In the rear wall of a robot cleaner's dust bin, this frame holds a fine steel mesh that stops coarse dirt ahead of a pleated filter, and it comes out by hand for washing. Measured from the wall's outer face, outward positive, the bin's window is 108.1 × 36.1 mm with 3 mm corners, and the wall is 2.5 mm thick at the upper edge and 3.1 at the lower. The pleated filter's frame nests inside, 105 × 33 mm and reaching to −11.6, with its 112 × 40 mm flange starting at +1 and 0.5 mm barbs on both long sides at x ±25, 10 mm wide, between −0.6 and −2.2; the mesh is 104.4 × 32.4 × 0.2 mm, about 6 litres of air pass each second, and 50,000 frames are needed a year.

Both filters should click out without tools, so I make a tray that snaps into the bin and takes the second filter inside it. ABS is springy enough for small snaps and stands washing.

A flange of 112 × 40 mm, 1 mm thick, rests on the wall and carries the other filter's flange. The tray fits the window with about 0.1 mm a side and reaches 14 mm into the bin. One barb on each long side, 20 mm wide, catches behind the wall. Its crest stands about 0.5 mm out and is ramped both ways, so a pull releases it.

The walls are about 1.3 mm thick. Two windows in each long wall take the inner filter's barbs; the bin's wall covers them from outside.

The mesh lies on a 1.4 mm floor and is glued to its rim and bars, because the air leaving the bin pushes it off them. The floor has four openings of 23.7 × 28.5 mm, divided by 2 mm bars. They give 2,700 mm², so air passes at about 2.2 m/s. In the mould, a slide at each long side forms barb and windows.

The part in CadQuery (millimetres):

```python
"""Mesh frame. A tray in the bin's window; z = 0 is the underside of its flange."""

import cadquery as cq

SLIGHT = 0.6
FILTER_L = 108
FILTER_H = 36
FILTER_DEPTH = 14
FILTER_WALL = 1.4
FILTER_FLANGE = (2, 1)
FILTER_PLAY, FILTER_BARB, MESH_BARB, HEPA_BARB = 0.12, 0.5, (-3.15, -3.7, -6), (-0.6, -1.1, -2.2)  # root, crest and toe of each barb
MESH_BARB_W = 20
HEPA_BARB_W = 10
HEPA_BARB_X = 25


def filter_outline(less):
    return (
        cq.Sketch()
        .rect(FILTER_L - 2 * less, FILTER_H - 2 * less)
        .vertices()
        .fillet(max(3 - less, 0.5))
        .reset()
    )


def filter_barbs(less, heights, width):
    """Barbs on both long sides of a frame, ramped both ways so that a hand clicks it in and out."""
    wall, (root, crest, toe) = FILTER_H / 2 - less, heights
    barb = (
        cq.Workplane("YZ")
        .polyline([(wall - 0.1, root + 0.1), (wall + FILTER_BARB, crest), (wall - 0.1, toe)])
        .close()
        .extrude(width / 2, both=True)
    )
    return barb.union(barb.mirror("XZ"))


def mesh_frame_room():
    return (
        cq.Workplane("XY", origin=(0, 0, FILTER_FLANGE[1]))
        .placeSketch(filter_outline(FILTER_WALL))
        .extrude(-(FILTER_FLANGE[1] + FILTER_DEPTH - FILTER_WALL), taper=SLIGHT)
    )


def barb_windows():
    """For the HEPA frame's barbs, on both long sides; the bin's wall covers them."""
    bottom, top = HEPA_BARB[2] - 0.1, HEPA_BARB[0] - 0.05
    return (
        cq.Workplane("XY", origin=(0, 0, bottom))
        .rarray(2 * HEPA_BARB_X, FILTER_H - 1, 2, 2)
        .rect(HEPA_BARB_W + 0.6, 3)
        .extrude(top - bottom)
    )


floor = FILTER_WALL - FILTER_DEPTH
body = cq.Workplane("XY").placeSketch(filter_outline(FILTER_PLAY - 0.04)).extrude(-FILTER_DEPTH, taper=SLIGHT)
flange = cq.Workplane("XY").placeSketch(filter_outline(-FILTER_FLANGE[0])).extrude(FILTER_FLANGE[1])
mesh_openings = (
    cq.Workplane("XY", origin=(0, 0, -FILTER_DEPTH - 1))
    .rarray(FILTER_L / 4 - 1.3, 1, 4, 1)
    .rect(FILTER_L / 4 - 3.3, FILTER_H - 7.5)
    .extrude(floor + 1 + FILTER_DEPTH + 1)
    .edges("|Z")
    .fillet(1.5)
)

result = (
    body.union(flange)
    .union(filter_barbs(FILTER_PLAY, MESH_BARB, MESH_BARB_W))
    .cut(mesh_frame_room())
    .cut(barb_windows())
    .cut(mesh_openings)
)
```
